Where a laboratory carousel carries its cuvettes past an optical reader, a cover must keep sleeves, fingers and most of the room's light away while the cuvettes pass freely beneath it. All radii are from the carousel's axis and heights from the fixed deck: the turning disk is R112.5 with its top at 4 mm, its cuvettes span R90 to R102, sample tubes reach out to R79, and the disk's well in the deck ends at R118.5. The deck offers two pilot holes for 2.9 mm thread-forming screws at R125, 20° to each side of the reader; the cover sees only knocks, splashes and wiping, and 300 are made a year.

The cover is a curved tunnel with both ends open, so cuvettes enter and leave as the disk turns. Sheet can't be folded to that curve and 300 a year don't carry a mould, so it is printed in PA12 powder, which needs no supports inside the tunnel, and then painted.

It spans 60°, about three cuvette places to each side of the one being read. The outer wall stands on the deck at R121 and carries a flange out to R129 for the two screws. The inner wall, at R85.5, clears the tubes by 6.5 mm and the cuvettes by nearly 2 mm. It stops 7 mm above the deck, which leaves 3 mm over the moving disk.

Walls are 2.8 mm, stiff enough for a part held along one edge only. The height is 26 mm, and the top edges are rounded to R2.5 for wiping.

CAD program (CadQuery, mm):

```python
"""Guard."""

import math
import cadquery as cq

CLEAR = {2.5: 2.9, 3: 3.4, 4: 4.5}


def polar(r, degrees):
    return r * math.cos(math.radians(degrees)), r * math.sin(math.radians(degrees))


GUARD_ARC, GUARD_IN, GUARD_OUT, GUARD_FLANGE, GUARD_H, GUARD_GAP, GUARD_WALL = 60, 85.5, 121, 129, 26, 7, 2.8
GUARD_SCREWS = [polar(125, a) for a in (-20, 20)]

roof, outside, inside = GUARD_H - GUARD_WALL, GUARD_OUT - GUARD_WALL, GUARD_IN + GUARD_WALL
guard = (
    cq.Workplane("XZ")
    .polyline([(outside, 0), (GUARD_FLANGE, 0), (GUARD_FLANGE, GUARD_WALL), (GUARD_OUT, GUARD_WALL), (GUARD_OUT, GUARD_H), (GUARD_IN, GUARD_H),
               (GUARD_IN, GUARD_GAP), (inside, GUARD_GAP), (inside, roof), (outside, roof)])
    .close()
    .revolve(GUARD_ARC, (0, 0, 0), (0, 1, 0))
    .rotate((0, 0, 0), (0, 0, 1), -GUARD_ARC / 2)
    .faces(">Z").edges("%CIRCLE").fillet(2.5)
)
guard = (
    guard.copyWorkplane(cq.Workplane("XY", origin=(0, 0, GUARD_WALL)))
    .pushPoints(GUARD_SCREWS)
    .hole(CLEAR[3], GUARD_WALL)
)

result = guard
```
